Small display cars need 1,200 tyres a year that look like treaded racing tyres, grip a shop counter and go on by hand without adhesive. The rim's seat is 16.8 mm wide and tapers from 42.4 mm diameter at its outer edge to 41.8 mm at the inner one; the axle is 23.5 mm above the counter. A wheel cover of 39 mm diameter stands 1.5 mm out from the rim's outer edge and should be framed by the tyre, while the car's body begins 22 mm inward of that edge. Each tyre carries up to 43 N when someone presses on the car, and must not creep toward the body.

It has to stretch over the rim and grip, so it is natural rubber. A bore of 41.2 mm is stretched by 1.5 to 3 % on the tapered seat, which holds it without adhesive.

A lip 1.2 mm thick hooks over the rim's outer edge and stops the tyre from creeping inward. Moulded to close to 39.6 mm, it opens to about 40.8 mm on the rim, 0.9 mm clear of the cover all round.

The axle height sets the outside at 47 mm as moulded, so the wall is 2.9 mm thick; stretching lifts the tread by about 0.4 mm. At 20.5 mm wide, the tyre ends 2.7 mm short of the body. The crown falls 0.4 mm toward each side.

It is compression moulded round a loose plug, between two rings that part in one of the four tread grooves. Once the plug is out, the tyre folds inward and peels off the mould's ribs. That calls for a shallow tread: at most 0.6 mm for the ring grooves, and 0.45 mm for the cross grooves, which deepen to about 0.7 mm on the shoulders.

CAD program (CadQuery, mm):

```python
"""Tyre. Z runs outward from its inner face; the rim's outer edge is at Z = 19.3."""

import math

import cadquery as cq

tyre_d = 47
tyre_w = 20.5
tyre_bore = 41.2  # stretches 2 % over the rim, but is drawn as moulded
lip_d, lip_t, lip_r, bore_lead = 39.6, 1.2, 0.5, 0.3
crown_drop, inner_shoulder_r, outer_shoulder_r = 0.4, 1.3, 2.3
ring_grooves, ring_groove_w, ring_groove_depth = (4.8, 8.2, 11.2, 14.8), 0.6, 0.6
tread_count, tread_groove_w, tread_depth = 30, 0.55, 0.45
tread_runout_r = 21.3  # the floor of the cross grooves falls to this, beside the tyre
tread_grooves = [
    [(0.6, -2.5), (4.8, -1.9)],
    [(0.6, 0), (3.2, 0.4)],
    [(4.8, 2.3), (8.2, -2.1), (9, -1.8)],
    [(10.1, -1.4), (14.8, 0), (19.5, 0)],
    [(10.1, 1), (12.2, 1.5)],
    [(13.6, 2), (15.9, 2.4)],
    [(17.4, 2.45), (19.5, 2.45)],
]


def tyre_section():
    """Half a section through the plain tyre: crowned, with a lip round the wheel cover."""
    crown, half_w = tyre_d / 2, tyre_w / 2
    crown_r = (half_w**2 + crown_drop**2) / (2 * crown_drop)
    crown_x = crown - crown_r

    def shoulder(r):
        """Where a shoulder leaves the side, and where it meets the crown (from mid-width)."""
        dx = math.sqrt((crown_r - r) ** 2 - (half_w - r) ** 2)
        scale = crown_r / (crown_r - r)
        return crown_x + dx, crown_x + dx * scale, (half_w - r) * scale

    inner_side, inner_x, inner_z = shoulder(inner_shoulder_r)
    outer_side, outer_x, outer_z = shoulder(outer_shoulder_r)
    return (
        cq.Workplane("XZ")
        .moveTo(tyre_bore / 2 + bore_lead, 0)
        .lineTo(inner_side, 0)
        .tangentArcPoint((inner_x, half_w - inner_z), relative=False)
        .threePointArc((crown, half_w), (outer_x, half_w + outer_z))
        .tangentArcPoint((outer_side, tyre_w), relative=False)
        .lineTo(lip_d / 2 + lip_r, tyre_w)
        .tangentArcPoint((lip_d / 2, tyre_w - lip_r), relative=False)
        .lineTo(lip_d / 2, tyre_w - lip_t)
        .lineTo(tyre_bore / 2, tyre_w - lip_t)
        .lineTo(tyre_bore / 2, bore_lead)
        .close()
    )


floor = tyre_d / 2 - tread_depth
core = (
    cq.Workplane("XZ")
    .moveTo(tread_runout_r, -1)
    .lineTo(0, -1)
    .lineTo(0, tyre_w + 1)
    .lineTo(tread_runout_r, tyre_w + 1)
    .lineTo(floor - crown_drop, tyre_w - outer_shoulder_r)
    .threePointArc((floor, tyre_w / 2), (floor - crown_drop, inner_shoulder_r))
    .close()
    .revolve(360, (0, 0, 0), (0, 1, 0))
)

grooves = []
for points in tread_grooves:
    path = [(round_, across) for across, round_ in points]
    groove = cq.Workplane("YZ", origin=(tyre_d / 2 + 1, 0, 0))
    if len(path) == 2:
        (x0, y0), (x1, y1) = path
        groove = groove.moveTo((x0 + x1) / 2, (y0 + y1) / 2).slot2D(
            math.hypot(x1 - x0, y1 - y0) + tread_groove_w,
            tread_groove_w,
            math.degrees(math.atan2(y1 - y0, x1 - x0)),
        )
    else:
        groove = groove.polyline(path).offset2D(tread_groove_w / 2)
    grooves.extend(groove.extrude(-4).cut(core).solids().vals())
pitch = cq.Compound.makeCompound(grooves)

rings = (
    cq.Workplane("XZ")
    .pushPoints([(tyre_d / 2 - ring_groove_depth + 0.5, z) for z in ring_grooves])
    .rect(1, ring_groove_w)
    .revolve(360, (0, 0, 0), (0, 1, 0))
)
tread = (
    cq.Workplane("XY")
    .polarArray(0, 180 / tread_count, 360, tread_count)
    .eachpoint(lambda loc: pitch.moved(loc), True)
)
tyre = tyre_section().revolve(360, (0, 0, 0), (0, 1, 0)).cut(rings).cut(tread)

result = tyre
```
